On the front of a three-jaw gripper there is an opening in the middle, where the driving wedge works. Close it against dust at every jaw position. 1,500 a year.

Measured in mm from the axis and from the body's front face: the wedge comes to 0.35 behind the face. The jaws, at 90°, 210° and 330°, are 9.7 wide, and their inner ends lie 0.2 below the face. Closed, each inner end starts at radius 4.8 and rises no higher out to 11.7, where the finger's seat begins; the finger may fill the space from there outward. Opening shifts all this 6 outward.

Between the jaws, at 30°, 150° and 270°, the aluminium body is solid from radius 7.25 to 13.4, where other bores begin, but only to depth 5.3, where the jaw slots widen. The part carries no working load; it only backs the wedge by hand force during assembly. Fitters take it off to reach the wedge.

A flat cover with hardly any load suits 2 mm DC01 sheet, laser-cut, then countersunk, chamfered and blackened.

The jaws set its outline. Toward each jaw a flat lies 11 from the axis: 0.7 inside the finger's seat when closed, and still 0.2 over the jaw's inner end, at 10.8, when fully open. That overlap is small, but beyond 11.7 the plate would meet the closed fingers.

Between the jaws there is more room, so the corners run out to a 26 circle. They hold three M2.5 countersunk screws, 9.5 from the axis, with their heads 0.1 below the surface so that nothing catches the work. Screws 6 long end 4.1 deep in the body, above the jaw slots at 5.3. The front edge has a 0.3 chamfer, and there is a shallow spot face in the middle.

The part in build123d (millimetres):

```python
"""Front plate."""

from math import cos, radians, sin, tan
from build123d import *

JAW_ANGLES = (90, 210, 330)
BOLT_ANGLES = tuple(a - 60 for a in JAW_ANGLES)
DRILL_POINT = 140
EDGE = 0.2
PLATE_D, PLATE_FLAT, PLATE_T, PLATE_CHAMFER, PLATE_SPOT_D, PLATE_SPOT_DEPTH = 26, 11, 2, 0.3, 7, 0.1
PLATE_SCREW_R = 9.5
PLATE_HEAD_D = 4.7
PLATE_SINK = 0.1
PLATE_HOLE = 2.7


def polar(r, angle, z=0):
    return Vector(r * cos(radians(angle)), r * sin(radians(angle)), z)


def point_length(d):
    return d / 2 / tan(radians(DRILL_POINT / 2))


def half_section(points):
    """The (radius, z) outline of a turned shape."""
    with BuildSketch(Plane.XZ) as section:
        with BuildLine():
            Polyline(*points, close=True)
        make_face()
    return section.sketch


def drilled(*steps, mouth=EDGE, above=0, flat=False):
    """The room of a hole below z = 0: (diameter, depth) steps, a countersunk mouth and the drill's point."""
    r = steps[0][0] / 2
    points, top = [(0, above), (r + mouth + above, above)], mouth
    for d, depth in steps:
        points += [(d / 2, -top), (d / 2, -depth)]
        top = depth
    points.append((0, -top - (0 if flat else point_length(steps[-1][0]))))
    with BuildPart() as hole:
        revolve(half_section(list(dict.fromkeys(points))), Axis.Z)
    return hole.part


with BuildPart() as plate:
    with BuildSketch():
        Circle(PLATE_D / 2)
        RegularPolygon(PLATE_FLAT, len(JAW_ANGLES), major_radius=False, rotation=BOLT_ANGLES[0], mode=Mode.INTERSECT)
    extrude(amount=PLATE_T)
    chamfer(plate.edges().group_by(Axis.Z)[-1], PLATE_CHAMFER)
    with Locations(*[polar(PLATE_SCREW_R, a, PLATE_T) for a in BOLT_ANGLES]):
        add(drilled((PLATE_HOLE, PLATE_T), mouth=(PLATE_HEAD_D - PLATE_HOLE) / 2 + PLATE_SINK, flat=True), mode=Mode.SUBTRACT)
    with Locations((0, 0, PLATE_T)):
        Hole(PLATE_SPOT_D / 2, PLATE_SPOT_DEPTH)

result = plate.part
```
